Two cross members stiffen the rear hatch of a delivery vehicle. They run between the hatch's two aluminium side ribs, whose inner faces are 652 mm apart, and lie in the 33 mm between its inner sheet and its outer skin. The lower one backs the latch's striker, held from the inside by M6 screws 28 mm each side of the middle, and the pull handle, held from the outside by M6 screws at 60 mm each side. The latch pulls with 300 N at the middle, while rubber stops 290 mm each side push back. The upper one only backs the door seal. 400 a year in all.

As a beam on the two stops, the lower member carries 150 N x 262 mm = 39 N m between the striker's screws. A 25 mm square tube with a 1.5 mm wall takes this with about 50 MPa at a screw hole, far below what 6063-T6 bears away from the welds. It also leaves 8 mm of the 33 mm free for a cable.

The tube is sawn square to 652 mm, so it sets the distance between the ribs while they are welded. The wall is too thin for threads, so each screw gets a 9 mm hole for a rivet nut: two in the inner wall, two in the outer one. Neither pair goes right through, which keeps the opposite wall whole.

The upper member needs no holes. I drill it all the same, so that there is one part to stock and no way to weld in the wrong one.

CAD program (CadQuery, mm):

```python
"""Lid tube. Backs the liner: the upper one against the seal, the lower one between striker and handle."""

import cadquery as cq

RIVNUT_D = 9
TUBE = 25
TUBE_WALL = 1.5
TUBE_R = 3
HANDLE_X = 60
LID_RIB_X = 326


def cage_tube(length):
    bore = TUBE - 2 * TUBE_WALL
    inside = cq.Workplane("XY").box(length, bore, bore).edges("|X").fillet(TUBE_R - TUBE_WALL)
    return cq.Workplane("XY").box(length, TUBE, TUBE).edges("|X").fillet(TUBE_R).cut(inside)


def rounds(centres, diameter, depth):
    return cq.Workplane("XZ").pushPoints(centres).circle(diameter / 2).extrude(depth)


STRIKER_SCREWS = [(x, 0) for x in (-28, 28)]
HANDLE_SCREWS = [(x, 0) for x in (-HANDLE_X, HANDLE_X)]

tube = (
    cage_tube(2 * LID_RIB_X)
    .cut(rounds(STRIKER_SCREWS, RIVNUT_D, TUBE))
    .cut(rounds(HANDLE_SCREWS, RIVNUT_D, -TUBE))
)

result = tube
```
